A laser scanner hangs behind a drone under a folded hood that covers its top and two sides. The tray closes the bottom and the rear and becomes one piece with the hood.

Origin: the centre of the boom that carries the scanner; y is up, and z runs aft from the front of the hood.

- Hood: 63 mm wide inside, from y = −56 to a ceiling at 15.5, and 96 mm long; the ceiling's corners have 1.5 mm radii. Between z = 50 and 81 both sides are cut away from the lower edge up to y = −36, to let the sweep out.
- Mounting plate: fills the front from z = 0 to 7, down to y = −54.3.
- Scanner: its round window, 48 mm across, is centred at y = −28. It sweeps across the drone, downward and to both sides, between z = 50 and 81.
- Rain must not fall in from above or behind.
- 20 a year.

Floor and rear wall are two flat panels at a right angle, so one laser-cut blank with one fold makes both. 5052-H32 folds without cracking and can be welded to the hood.

The sheet is 1.52 mm thick. Its floor's upper face lies at y = −54.5, which leaves 0.2 mm under the mounting plate. The fold has a 1.5 mm inside radius.

The tray is 62.8 mm wide and its rear wall ends at y = 15.4. That leaves 0.1 mm at each side and at the ceiling, close enough for a weld. The wall's top corners have 2 mm radii to clear those of the hood.

An opening 54 mm wide runs from z = 50 to 81, the full depth of the sweep. The strips left beside it, 4.4 mm each, tie the rear of the floor to the front, but shade a few degrees of the sweep on each side.

The model, in FreeCAD:

```python
"""Scanner tray."""

from math import sqrt
import FreeCAD as App
import Part
from FreeCAD import Vector

SHEET_T = 1.52
HOOD_W, HOOD_L, HOOD_TOP, HOOD_BOTTOM = 66, 96, 17, -56  # heights from the tail boom's centre
WINDOW = (50, 81)

HOOD_IN = HOOD_W / 2 - SHEET_T
TRAY_HALF, TRAY_TOP, TRAY_WINDOW = HOOD_IN - 0.1, HOOD_TOP - SHEET_T - 0.1, 27


def point(y, z):
    """A point of the profile, on the tray's -x side."""
    return Vector(-TRAY_HALF, y, z)


def line(a, b):
    return Part.LineSegment(a, b).toShape()


floor, back = HOOD_BOTTOM + SHEET_T, HOOD_L - SHEET_T

# Both arcs of the bend share one centre
bend_y, bend_z = HOOD_BOTTOM + 2 * SHEET_T, HOOD_L - 2 * SHEET_T
outer_mid = point(bend_y - 2 * SHEET_T / sqrt(2), bend_z + 2 * SHEET_T / sqrt(2))
inner_mid = point(bend_y - SHEET_T / sqrt(2), bend_z + SHEET_T / sqrt(2))

profile = Part.Wire([
    line(point(HOOD_BOTTOM, 0), point(HOOD_BOTTOM, bend_z)),
    Part.Arc(point(HOOD_BOTTOM, bend_z), outer_mid, point(bend_y, HOOD_L)).toShape(),
    line(point(bend_y, HOOD_L), point(TRAY_TOP, HOOD_L)),
    line(point(TRAY_TOP, HOOD_L), point(TRAY_TOP, back)),
    line(point(TRAY_TOP, back), point(bend_y, back)),
    Part.Arc(point(bend_y, back), inner_mid, point(floor, bend_z)).toShape(),
    line(point(floor, bend_z), point(floor, 0)),
    line(point(floor, 0), point(HOOD_BOTTOM, 0)),
])
tray = Part.Face(profile).extrude(Vector(2 * TRAY_HALF, 0, 0))

# The two upright corners at the free end
corners = [e for e in tray.Edges
           if abs(e.CenterOfMass.y - TRAY_TOP) < 1e-6 and abs(e.Length - SHEET_T) < 1e-6]
tray = tray.makeFillet(2, corners)

window = Part.makeBox(2 * TRAY_WINDOW, SHEET_T, WINDOW[1] - WINDOW[0],
                      Vector(-TRAY_WINDOW, HOOD_BOTTOM, WINDOW[0]))

result = tray.cut(window)
Part.show(result)
```
